Three small servo motors in a robot's elbow and forearm each drive a shaft 30 mm to one side through a gear pair that slows it 1.5 times; this part is the gear on the driven shaft. Its partner has 24 straight teeth of module 1 with a 20° pressure angle, and is 14 mm wide. The shaft is 11 mm across with a 4 mm key standing 1.5 mm proud, and ends in an M5 thread; a 15 mm shoulder lies 16 mm below the mouth of a round room that is 40 mm across and 18 mm deep. Torque peaks at 4.2 N m at speeds up to 2,800 rpm, in oil or grease. At 3,000 robots a year, 9,000 are needed.

Ratio and partner give 36 teeth of module 1: (24 + 36)/2 = 30 mm between centres. The tips are at 38 mm, which leaves 1 mm all round in the room.

The face is 14 mm wide, like the partner's, and reaches from the shoulder to 2 mm below the mouth. At peak the teeth carry 4.2/0.018 = 233 N. That bends them with 233/(14 × 1 × 0.38) = 44 MPa, so wear decides the steel rather than strength. 16MnCr5 is hobbed and then case-hardened to 60 HRC.

The flanks cannot be ground after hardening. The teeth are therefore cut 0.08 mm thin, so that slight distortion does not jam the pair. The bore is ground, which keeps the gear true on its shaft.

A 4 mm keyway with 0.3 mm of room over the key takes the torque. The gear is a plain disc without a hub, so a washer and the end screw clamp it against the shoulder.

The model, in CadQuery:

```python
"""Pinion gear."""

import math
import cadquery as cq

module, teeth, width = 1, 36, 14
tip_diameter, bore, chamfer = 38, 11, 0.3
key = (4, 1.5)
BACKLASH, KEY_ROOM = 0.08, 0.3  # each gear of a pair is cut thin by BACKLASH


def tooth_gap(module, pitch):
    """The gap between two involute teeth of 20 degrees, on +x, for this pitch radius."""
    base, root, tip = pitch * math.cos(math.radians(20)), pitch - 1.25 * module, pitch + 1.1 * module

    def involute(r):
        a = math.acos(min(base / r, 1))
        return math.tan(a) - a

    def half(r):
        return (math.pi * module / 2 + BACKLASH) / (2 * pitch) - involute(pitch) + involute(r)

    radii = [root + (tip - root) * k / 4 for k in range(5)]
    left, right = ([(r * math.cos(half(r)), side * r * math.sin(half(r))) for r in radii] for side in (1, -1))
    return (
        cq.Workplane("XY")
        .spline(left)
        .lineTo(*right[-1])
        .spline(right[-2::-1], includeCurrent=True)
        .close()
        .extrude(width)
    )


blank = (
    cq.Workplane("XY")
    .circle(tip_diameter / 2)
    .circle(bore / 2)
    .extrude(width)
    .faces("|Z")
    .edges()
    .chamfer(chamfer)
)

# A tooth stands on +x.
gap = tooth_gap(module, module * teeth / 2).val()
gaps = cq.Workplane("XY").polarArray(0, 180 / teeth, 360, teeth).eachpoint(lambda loc: gap.moved(loc))

keyway = cq.Workplane("XY").box(bore / 2 + key[1] + KEY_ROOM, key[0], width, centered=(False, True, False))

result = blank.cut(gaps).cut(keyway)
```
